- Holds a feed pawl off its ratchet, either when a hand lever is raised or when a dial reaches size.
- Datum: the ratchet's axis, seen from the front; x right, y up.
- Pivot: a bush 12 mm outside, at (125, 43).
- Pawl's peg: 6 mm. Held out, its centre runs on a 71.3 mm radius from 63 to 106 degrees; up to 1.5 mm lower still clears the teeth. To feed, it must be free to drop 2.5 mm.
- Lever's finger: a 6 mm pin pointing forward at (-42, 126); it rises 7.8 mm.
- Dial's dog: a 5 mm pin circling at 18 mm radius about (40, 173.4).
- Free depth for the part: 9 mm. A 28 mm hub turns on the datum axis. To its right a link's 20 mm eye swings through the same depth at 34 mm radius, and reaches up to y = 23.
- Forces under 10 N; its own weight may return it. Oil mist.
- 60 a year.

Two pins far apart must act on one peg in a shallow gap, so the lifter is a flat C cut by laser from 5 mm plate. C45 resists wear at the edges where the pins rub. Only the pivot hole is reamed, for its bush.

The lower limb carries an arc of 68.1 mm radius under the peg. Its centre is offset so that a turn of 2.7 degrees brings it onto the ratchet's axis; the peg then stays out over the whole stroke. Lowered, the arc drops 5.6 mm at the middle of the stroke, and the pawl is free.

The finger acts in a notch 167 mm from the pivot, where 7.8 mm gives those 2.7 degrees. The upper limb reaches over the dial's axis, its edge 17 mm above it. The dog's top passes at 20.5 mm and lifts the limb 3.5 mm, or 2.4 degrees. The peg then sits about 1 mm low, inside the 1.5 allowed.

The open middle of the C leaves the dog its circle.

The model, in CadQuery:

```python
"""Pawl lifter. Raised by the feed lever's finger, or at size by the dial's dog, its arc holds the pawl out over the whole stroke."""

import cadquery as cq
from math import cos, hypot, radians, sin

HANDWHEEL_X = 966
HANDWHEEL_Z = 1089
DIAL_M = 2
DIAL_TEETH = (20, 39, 80)
DIAL_ANGLE = 77
FEED_LEVER = (-204, 1215)
DOG_R = 18
PAWL_PEG, LIFTER_PIVOT, LIFTER_Z, FINGER_X, LIFTER_SWING = (7, 71), (125, 43), (220, 225), -42, 2.7


def polar(r, angle, about=(0, 0)):
    return about[0] + r * cos(radians(angle)), about[1] + r * sin(radians(angle))


IDLER = polar(DIAL_M * (DIAL_TEETH[0] + DIAL_TEETH[1]) / 2, DIAL_ANGLE, (HANDWHEEL_X, HANDWHEEL_Z))
DIAL = polar(DIAL_M * (DIAL_TEETH[1] + DIAL_TEETH[2]) / 2, DIAL_ANGLE, IDLER)


def outline(points):
    """A sketch through (u, v) or (u, v, corner radius)."""
    corners = [p[:2] for p in points]
    sketch = cq.Sketch().polygon(corners + corners[:1])
    for u, v, r in (p for p in points if len(p) == 3):
        sketch = sketch.reset().vertices(cq.selectors.NearestToPointSelector((u, v, 0))).fillet(r)
    return sketch.reset()


(x, y), finger = LIFTER_PIVOT, FEED_LEVER[1] - HANDWHEEL_Z + 3
dog_x, dog_y = DIAL[0] - HANDWHEEL_X, DIAL[1] - HANDWHEEL_Z + DOG_R - 1
back, front = FINGER_X - 10, FINGER_X + 20
thickness = LIFTER_Z[1] - LIFTER_Z[0]
swing = radians(LIFTER_SWING)
arc_x = x - (x * cos(swing) - y * sin(swing))
arc_y = y - (x * sin(swing) + y * cos(swing))

plane = cq.Workplane("XY", origin=(0, 0, LIFTER_Z[0]))
arc = (
    plane.moveTo(arc_x, arc_y)
    .circle(hypot(*PAWL_PEG) - 3.2)
    .extrude(thickness)
    .intersect(plane.moveTo(back, y).rect(x - back, finger - y, centered=False).extrude(thickness))
)
profile = outline([
    (back, y - 7, 8), (x + 12, y - 11, 10), (x + 12, y + 11, 10), (front - 10, y + 7),
    (front - 10, finger - 45, 20), (front, finger - 25, 20), (front, dog_y, 6),
    (dog_x + 20, dog_y, 2), (dog_x + 20, dog_y + 12, 4), (back, dog_y + 16, 12),
    (back, finger), (FINGER_X + 5, finger, 1), (FINGER_X + 5, finger - 14, 3), (back, finger - 14),
])
lifter = (
    plane.placeSketch(profile)
    .extrude(thickness)
    .union(arc)
    .cut(plane.moveTo(x, y).circle(12 / 2).extrude(thickness))
)

result = lifter
```
